On the steel hub of a robot's forearm, a crossed roller bearing sits against a shoulder, and a ring gear is screwed to the hub's end. The space between them must be filled, so that the gear clamps the bearing's inner ring.

- Hub: 90 mm outside.
- With the gear seated on the hub, its face lies 89.00 mm from the inner ring. The clamping must come before the gear seats.
- The inner ring's face is 100.4 mm across; the outer ring, beyond it, stands still and must not be touched.
- Eight M5 screws of class 12.9 pull the gear on.
- The housing round it has a 118 mm bore at its narrowest.
- In grease, 10 to 40 °C; assembled at 20 °C.
- One in each robot, 300 robots a year.

A plain sleeve does this. I turn it from aluminium tube: at 0.3 kg it is a third of the weight of a steel one, and it rides on a moving arm.

The bore is 90.4 mm, so it slides over the hub. The outside is 99 mm, so it bears on the inner ring alone.

The length decides the function: 89.03 mm, faced to suit its hub. Those 0.03 mm must be pressed out before the gear seats. With 1,280 mm² of section that takes 70,000 × 1,280 × 0.03 / 89 = 30 kN, or 3.8 kN a screw.

Aluminium grows about 0.001 mm per degree more than the steel hub over this length. At 40 °C the force rises to some 50 kN, which the screws can carry; at 10 °C about 0.02 mm of nip remains. All four edges have 0.5 mm chamfers.

The part in CadQuery (millimetres):

```python
"""Hub spacer, along z: the gear's face lies at z = 92, the inner ring's face at z = 181."""

import cadquery as cq

LEAD = 0.5
RING_GEAR_Z1 = 92
J4_BEARING_SEAT_Z1 = 181  # the outer ring's seat in the housing; it ends level with the inner ring's face
SPACER_END = J4_BEARING_SEAT_Z1 + 0.03  # faced to suit its hub, so that the ring gear nips the bearing
HUB_SPACER = [(45.2, RING_GEAR_Z1), (49.5, RING_GEAR_Z1), (49.5, SPACER_END), (45.2, SPACER_END)]

spacer = (
    cq.Workplane("XZ")
    .polyline(HUB_SPACER)
    .close()
    .revolve(360, (0, 0, 0), (0, 1, 0))
    .edges("%CIRCLE")
    .chamfer(LEAD)
)

result = spacer
```
